This block joins the two legs of a cart's steered front fork to the stem above; one is made a year. Take the stem's axis as datum. The legs' inner faces are 44 mm to either side. Each leg brings two 6.6 mm screw holes at 10 mm ahead and behind, and two 6 mm dowel holes at 22 mm ahead and behind, all at one height, 6 mm below the underside of the stem's flange. On top sits the stem's 50 mm flange, with a 12 mm pilot 4 mm long and four 5.5 mm holes on a 40 mm circle, at 45° to the direction of travel. The tyre's top is 28 mm below the flange. Hitting an edge puts 1,400 N on the wheel's axle, 123 mm below the flange.

The legs fix the length at 88 mm, and their dowels, 44 mm apart, ask for a width of about 60. Flat bar of 60 x 12 in 6061 gives that with two saw cuts, and leaves 16 mm above the tyre.

The thickness comes from the ends: an M6 thread in 12 mm keeps 3 mm of wall above and below. Each leg twists its end of the crown with about 82 Nm, or 33 MPa of shear in the full section.

The M6 threads are 19 mm deep. With the drill's run-out they stop about 4 mm short of the stem's four M5 threads, which stand across their path. The dowel holes are 15 mm deep, 5.98 mm for a press fit, and reamed through the legs once these are screwed on, so that both ends of the axle line up. A 12 mm bore centres the stem.

CAD program (build123d, mm):

```python
"""Fork crown."""

from math import cos, radians, sin, tan
from build123d import *

PITCH = {2: 0.4, 2.5: 0.45, 3: 0.5, 4: 0.7, 5: 0.8, 6: 1, 8: 1.25, 12: 1.75}
TAP_DRILL = {2.5: 2.05, 3: 2.5, 4: 3.3, 5: 4.2, 6: 5, 8: 6.8}
PRESS = 0.02
DRIVE_D = 190
DRIVE_Z = DRIVE_D / 2
LEG_Y = 44
LEG_SCREWS = 10
CROWN_W, CROWN_T, CROWN_Z, CROWN_TAP = 60, 12, 206, 19
LEG_DOWELS = 22
DOWEL_HOLE = 15
STEM_PILOT = (12, 4)
STEM_CIRCLE = 40
PIN_D = 6
X, Y, Z = Vector(1, 0, 0), Vector(0, 1, 0), Vector(0, 0, 1)
SIDES = (-1, 1)
CUT = Mode.SUBTRACT


def rod(d, z0, z1, mode=Mode.ADD):
    with Locations((0, 0, (z0 + z1) / 2)):
        Cylinder(d / 2, abs(z1 - z0), mode=mode)


def drilled_depth(size, depth):
    return depth + 3 * PITCH[size]


def tapped(size, depth):
    """A blind thread into -z, with the rest of its tap drill's hole."""
    core, end = TAP_DRILL[size] / 2, -drilled_depth(size, depth)
    point = core / tan(radians(59))
    rod(size, -depth, 0, CUT)
    rod(2 * core, end, 0, CUT)
    with Locations((0, 0, end - point / 2)):
        Cone(0, core, point, mode=CUT)


def at(origin, z=Z, x=None):
    """A place whose z axis points along z."""
    return Location(Plane(origin, x_dir=x or (Y if abs(Vector(z).X) > 0.9 else X), z_dir=z))


def circle(d, count, start=0):
    return [(d / 2 * cos(radians(start + 360 * k / count)), d / 2 * sin(radians(start + 360 * k / count))) for k in range(count)]


CROWN_MID = CROWN_Z + CROWN_T / 2
STEM_HOLES = circle(STEM_CIRCLE, 4, 45)
LEG_HOLES, DOWEL_HOLES = ([(side * x, CROWN_MID - DRIVE_Z) for side in SIDES] for x in (LEG_SCREWS, LEG_DOWELS))

with BuildPart() as crown:
    Box(CROWN_W, 2 * LEG_Y, CROWN_T)
    Hole(STEM_PILOT[0] / 2)
    with Locations(*STEM_HOLES):
        Hole(5 / 2)
    with Locations(*[at((x, side * LEG_Y, 0), Y * side) for x, _ in LEG_HOLES for side in SIDES]):
        tapped(6, CROWN_TAP)
    with Locations(*[at((x, side * LEG_Y, 0), Y * side) for x, _ in DOWEL_HOLES for side in SIDES]):
        rod(PIN_D - PRESS, -DOWEL_HOLE, 0, CUT)

result = crown.part
```
